One piece must serve as either jaw of a pneumatic gripper and carry the customer's finger: 10,000 a year. Datum: the pivot axis at mid-thickness, jaw closed; z toward the fingertips, x outward.

1. It swings 90 degrees outward on a 3 mm hardened pin, between housing walls 4.04 mm apart and over a floor at z -8.25. When open, its neck lies over a fixed tab that reaches up to z -6.4, from x 5.7 to 8.2.
2. A 2.5 mm hardened pin drives it. This pin moves only along z, at x -4.5, from z -4.05 closed to +5.0 open, with up to 0.3 mm more at each end. The jaw is slid over it before the pivot pin goes in.
3. The other jaw's pivot is at x -17.
4. A cover over the hub's inner upper part leaves a 7.9 mm radius up to 22 degrees inward of the z axis and more beyond, with a 4.4 mm slot for the neck and a crown up to z 9.
5. Fingers 10 mm wide fit on both faces: two M3 screws 8 mm apart along z, a 2 mm pin midway.
6. Loads: 40 N, and 1.3 Nm about each axis. Life: 10 million cycles.

The driving pin sets the material. With 1.3 Nm about the pivot, it presses on the jaw with 1,300 / 6.05 = 215 N when closed and 1,300 / 4.5 = 289 N when level with the pivot, along a 4 mm line, and it slides there for 10 million cycles. So the jaw is 420 stainless, hardened to 52 HRC. At 10,000 a year, metal injection moulding forms head, hub and cored holes together. Threads are cut while it is soft; bore, hub and slot are ground hard.

The slot is straight and radial, 42 degrees below level when closed, and 2.53 mm wide. It is open at the rim, so the jaw slides over the pin. The hub is 4 mm thick. Its radius is 8.1 mm, which leaves 0.8 mm to the other hub and 0.15 mm to the floor, and 7.6 mm where it passes under the cover.

The neck is 4 x 4 mm and sees about 1,300 / 10.7 = 122 MPa in bending, or 1,300 / 13.3 = 98 MPa of shear when twisted. Above the crown the head widens to 14 mm, with 1 mm ribs on both faces that locate the finger. Being symmetrical, it fits either side.

The part in FreeCAD (millimetres):

```python
"""Jaw."""

import math
import FreeCAD as App
import Part
from FreeCAD import Vector

THREAD_LEAD = 0.1
HUB_T, HUB_R, HUB_INNER_R = 4, 8.1, 7.6
JAW_EDGE, NECK_R, ROOT_R, HEEL_R = 0.25, 2, 1.8, 1
HEAD_X, HEAD_W, HEAD_Z0, HEAD_Z1 = 4, 14, 10.1, 26.2
WEB_T, RIB_H, HEAD_CORNER = 4, 1, 0.5
FINGER_W, FINGER_Z, FINGER_PITCH, FINGER_M, FINGER_PIN_D, FINGER_PIN_LEAD = 10, 19.2, 8, 3, 2, 0.25
PIVOT_PIN_D = 3
PIVOT_PLAY = 0.03
PIVOT_LEAD = 0.3
SLOT_ANGLE = 42
DRIVE_SLOT_LEAD = 0.25
DRIVE_PLAY = 0.03
DRIVE_SLOT_END, POCKET_L, POCKET_W, POCKET_R = 3, 1.2, 3, 0.5  # the slot ends in a pocket for grease and the wheel's edge
DRIVE_PIN_D = 2.5


def arc(centre, start, end):
    """The shorter arc about centre from start to end."""
    middle = (start - centre) + (end - centre)
    middle.normalize()
    return Part.Arc(start, centre + middle * (start - centre).Length, end).toShape()


def slot_point(along, across):
    """A point given along the drive slot, outwards from the pivot, and across it."""
    return App.Rotation(Vector(0, 1, 0), -SLOT_ANGLE).multVec(Vector(-along, 0, -across))


def hub_outline():
    """The jaw seen along its pivot: hub, neck and drive slot."""
    pivot = Vector(0, 0, 0)
    half_w = (DRIVE_PIN_D + DRIVE_PLAY) / 2
    neck_x0, neck_x1 = HEAD_X - WEB_T / 2, HEAD_X + WEB_T / 2

    # Centres of the fillets between hub and neck
    root_x, heel_x = neck_x0 - ROOT_R, neck_x1 + HEEL_R
    root = Vector(root_x, 0, math.sqrt((HUB_INNER_R + ROOT_R) ** 2 - root_x ** 2))
    heel = Vector(heel_x, 0, math.sqrt((HUB_R + HEEL_R) ** 2 - heel_x ** 2))
    root_hub = root * (HUB_INNER_R / (HUB_INNER_R + ROOT_R))
    root_neck = Vector(neck_x0, 0, root.z)
    heel_hub = heel * (HUB_R / (HUB_R + HEEL_R))
    heel_neck = Vector(neck_x1, 0, heel.z)

    # Ends of the chamfers at the slot's mouth
    inner_a = math.asin(half_w / HUB_INNER_R) + DRIVE_SLOT_LEAD / HUB_INNER_R
    inner_rim = slot_point(HUB_INNER_R * math.cos(inner_a), -HUB_INNER_R * math.sin(inner_a))
    inner_wall = slot_point(math.sqrt(HUB_INNER_R ** 2 - half_w ** 2) - DRIVE_SLOT_LEAD, -half_w)
    outer_a = math.asin(half_w / HUB_R) + DRIVE_SLOT_LEAD / HUB_R
    outer_rim = slot_point(HUB_R * math.cos(outer_a), HUB_R * math.sin(outer_a))
    outer_wall = slot_point(math.sqrt(HUB_R ** 2 - half_w ** 2) - DRIVE_SLOT_LEAD, half_w)

    # Pocket, with the slot's walls running into its rounded corners
    back = DRIVE_SLOT_END
    u0, u1 = back + POCKET_R, back + POCKET_L - POCKET_R
    side = POCKET_W / 2
    v = side - POCKET_R
    meet = u1 + math.sqrt(POCKET_R ** 2 - (half_w - v) ** 2)

    edges = [arc(pivot, outer_rim, heel_hub), arc(heel, heel_hub, heel_neck)]
    edges += Part.makePolygon([heel_neck, Vector(neck_x1, 0, HEAD_Z0), Vector(neck_x0, 0, HEAD_Z0), root_neck]).Edges
    # From the slot to the neck the hub is smaller, to pass under the cap's crown
    edges += [arc(root, root_neck, root_hub), arc(pivot, root_hub, inner_rim)]
    edges += Part.makePolygon([inner_rim, inner_wall, slot_point(meet, -half_w)]).Edges
    edges += [
        arc(slot_point(u1, -v), slot_point(meet, -half_w), slot_point(u1, -side)),
        Part.makeLine(slot_point(u1, -side), slot_point(u0, -side)),
        arc(slot_point(u0, -v), slot_point(u0, -side), slot_point(back, -v)),
        Part.makeLine(slot_point(back, -v), slot_point(back, v)),
        arc(slot_point(u0, v), slot_point(back, v), slot_point(u0, side)),
        Part.makeLine(slot_point(u0, side), slot_point(u1, side)),
        arc(slot_point(u1, v), slot_point(u1, side), slot_point(meet, half_w)),
    ]
    edges += Part.makePolygon([slot_point(meet, half_w), outer_wall, outer_rim]).Edges
    return Part.Face(Part.Wire(edges))


def in_slot(point):
    """Whether a point of the jaw lies in the drive slot or its mouth."""
    turned = App.Rotation(Vector(0, 1, 0), SLOT_ANGLE).multVec(point)
    return turned.x < 0 and abs(turned.z) < DRIVE_PIN_D / 2 + 2 * DRIVE_SLOT_LEAD


def countersunk_hole(radius, sink_radius, thickness, centre, axis):
    """A through hole with a 90 degree countersink at both ends."""
    start = centre - axis * (thickness / 2)
    end = centre + axis * (thickness / 2)
    hole = Part.makeCylinder(radius, thickness, start, axis)
    return hole.multiFuse([
        Part.makeCone(sink_radius, 0, sink_radius, start, axis),
        Part.makeCone(sink_radius, 0, sink_radius, end, axis * -1),
    ])


def make_jaw():
    """The pivot is the Y axis, and +X is the outside."""
    # Hub and neck
    half_t = HUB_T / 2 + NECK_R
    jaw = hub_outline().translated(Vector(0, -half_t, 0)).extrude(Vector(0, 2 * half_t, 0))
    beside = Part.makeBox(4 * HUB_R, HEAD_W, 3 * HEAD_Z0, Vector(-2 * HUB_R, HUB_T / 2, -2 * HEAD_Z0))
    beside = beside.makeFillet(NECK_R, [e for e in beside.Edges if e.BoundBox.XLength > 1])
    jaw = jaw.cut([beside, beside.mirror(Vector(0, 0, 0), Vector(0, 1, 0))])

    # Broken edges all round hub and neck
    rims = [
        e for e in jaw.Edges
        if abs(e.CenterOfMass.y) > HUB_T / 2 - 0.01
        and e.BoundBox.ZLength > 0.01
        and not in_slot(e.CenterOfMass)
    ]
    jaw = jaw.makeChamfer(JAW_EDGE, rims)

    # Head, with a finger seat in each face
    head_t = WEB_T + 2 * RIB_H
    head_h = HEAD_Z1 - HEAD_Z0
    head = Part.makeBox(head_t, HEAD_W, head_h, Vector(HEAD_X - head_t / 2, -HEAD_W / 2, HEAD_Z0))
    head = head.makeChamfer(HEAD_CORNER, [e for e in head.Edges if e.BoundBox.XLength > 1])
    jaw = jaw.fuse(head).removeSplitter()
    for x in (HEAD_X - head_t / 2, HEAD_X + WEB_T / 2):
        jaw = jaw.cut(Part.makeBox(RIB_H, FINGER_W, head_h, Vector(x, -FINGER_W / 2, HEAD_Z0)))
    jaw = jaw.removeSplitter()

    holes = [countersunk_hole(FINGER_PIN_D / 2, FINGER_PIN_D / 2 + FINGER_PIN_LEAD, WEB_T,
                              Vector(HEAD_X, 0, FINGER_Z), Vector(1, 0, 0))]
    for z in (FINGER_Z - FINGER_PITCH / 2, FINGER_Z + FINGER_PITCH / 2):
        holes.append(countersunk_hole(FINGER_M / 2, FINGER_M / 2 + THREAD_LEAD, WEB_T,
                                      Vector(HEAD_X, 0, z), Vector(1, 0, 0)))
    holes.append(countersunk_hole((PIVOT_PIN_D + PIVOT_PLAY) / 2, PIVOT_PIN_D / 2 + PIVOT_LEAD, HUB_T,
                                  Vector(0, 0, 0), Vector(0, 1, 0)))
    for hole in holes:
        jaw = jaw.cut(hole)
    return jaw.removeSplitter()


result = make_jaw()
Part.show(result)
```
